This arm carries the right drive wheel of a driverless cart and swings ±4.5° on a 12 mm pin. The datum is the floor under the pivot's middle, with y toward the axle and z up.

- Pivot: z 50, in flanged bushes 14 mm outside with 1 mm flanges, between lugs 84 mm apart.
- Gearhead: axis y 190, z 75; mounting face 36.5 mm left of the middle, seen from the pivot. Pilot 52 mm, four M5 on a 62 mm circle; its 70 mm body runs inward, the wheel sits outside.
- Spring: 45 mm outside, pressing down with 324 N at y 120, z 100, round an M8 guide bolt.
- Frame-fixed lift shaft: 14 mm, crossing at y 75, z 68; its cam pushes the arm up from below.

The tyre takes up to 290 N upward and 174 N of pull, plus side force in bends. Twenty are needed a year, for indoor use.

One bent channel joins pivot, spring and gearhead without a weld in the main load path. It is 4 mm S235, laser cut and bent, 81 mm wide. With two 1 mm bush flanges it fills 83 of the 84 mm between the lugs.

The back's top is at z 100, where the spring stands and the cam pushes from below. It ends at y 148, 7 mm short of the gearhead. Only the wheel-side cheek runs on, 86 mm high round the 52.2 mm pilot hole. Where that cheek leaves the bend, a 12 mm relief with a round end avoids a sharp notch. Stress there is estimated at 229 MPa, close to yield, and must be tested.

The shaft's slots are 29 x 19 mm. At 75 mm from the pivot the arm moves 5.9 mm, and 7.5 mm is free each way. The two 14 mm pivot seats are reamed in one pass after bending, so that they line up.

The model, in CadQuery:

```python
"""Right swing arm."""

import cadquery as cq

END_BAY, MID_BAY = 420, 380
LENGTH = 2 * END_BAY + MID_BAY
MID_Y = LENGTH / 2
STATIONS = (0, END_BAY, END_BAY + MID_BAY, LENGTH)
CLEAR = {3: 3.4, 4: 4.5, 5: 5.5, 6: 6.6, 8: 9, 10: 11}  # ISO 273 clearance holes
BUSH_T = 1
WHEEL_D = 150
AXLE_Z = WHEEL_D / 2
PIVOT_Y, PIVOT_Z, SPRING_ARM = STATIONS[2], 50, 120  # the arms trail: the harder a wheel pulls, the harder it is pressed to the floor
ARM_L = PIVOT_Y - MID_Y
ARM_T, ARM_IN, ARM_OUT, ARM_TOP, ARM_EYE, ARM_HALF, ARM_SLOT = 4, 190, 271, 100, 18, 43, (22, 11)
ARM_W = ARM_OUT - ARM_IN
ARM_BACK, ARM_NECK = (35, 148), 12  # the back's ends, from the pivot; the wheel's cheek widens beyond a round-ended bend relief this wide
PIVOT_BORE = 12
PIVOT_SEAT = PIVOT_BORE + 2 * BUSH_T
GEAR_PCD = 62
GEAR_PILOT = 52
PILOT_PLAY = 0.2
LIFT_ARM = 75
LIFT_Z = 68
LIFT_SLOT = (29, 19)


def channel(width, depth, t, length):
    """Bent channel along y: the back's outside lies on z = 0, the legs hang down."""
    low_end = (True, False, False)
    outside = cq.Workplane().box(width, length, depth, centered=low_end).edges("|Y and >Z").fillet(2 * t)
    inside = cq.Workplane().box(width - 2 * t, length, depth - t, centered=low_end).edges("|Y and >Z").fillet(t)
    return outside.cut(inside).translate((0, 0, -depth))


def make_left_swing_arm():
    """One bent channel; the gearhead is screwed to the inside of its long cheek. Origin: on the floor under the pivot; y runs toward the axle."""
    (start, end), bend = ARM_BACK, ARM_TOP - 2 * ARM_T
    low, high, nose, neck = AXLE_Z - ARM_HALF, AXLE_Z + ARM_HALF, ARM_L + ARM_HALF, end + ARM_NECK
    eye = [(ARM_EYE, bend), (-ARM_EYE, PIVOT_Z + ARM_EYE), (-ARM_EYE, low)]
    cheeks = {1: [*eye, (nose, low), (nose, high), (neck, high), (neck, bend)], -1: [*eye, (LIFT_ARM, low), (end, AXLE_Z), (end, bend)]}
    arm = channel(ARM_W, 3 * ARM_T, ARM_T, end - start).translate((0, start, ARM_TOP))
    for side, outline in cheeks.items():
        profile = cq.Workplane("YZ", origin=(side * ARM_W / 2, 0, 0)).polyline(outline)
        if side > 0:
            profile = profile.threePointArc(((end + neck) / 2, bend - ARM_NECK / 2), (end, bend))
        cheek = (
            profile.close()
            .extrude(-side * ARM_T)
            .edges("|X")
            .filter(lambda e: abs(e.Center().z - bend) > 1 or e.Center().y < start)
            .fillet(12)
        )
        arm = arm.union(cheek)
    spring_slot = cq.Workplane("XY", origin=(0, SPRING_ARM, ARM_TOP)).slot2D(*ARM_SLOT, 90).extrude(-ARM_T)
    pivot_and_lift = (
        cq.Workplane("YZ")
        .moveTo(0, PIVOT_Z)
        .circle(PIVOT_SEAT / 2)
        .moveTo(LIFT_ARM, LIFT_Z)
        .slot2D(*LIFT_SLOT, 90)
        .extrude(ARM_W, both=True)
    )
    gearhead = (
        cq.Workplane("YZ", origin=(0, ARM_L, AXLE_Z))
        .circle((GEAR_PILOT + PILOT_PLAY) / 2)
        .polarArray(GEAR_PCD / 2, 45, 360, 4)
        .circle(CLEAR[5] / 2)
        .extrude(ARM_W, both=True)
    )
    return arm.cut(spring_slot).cut(pivot_and_lift).cut(gearhead)


result = make_left_swing_arm().mirror("YZ")
```
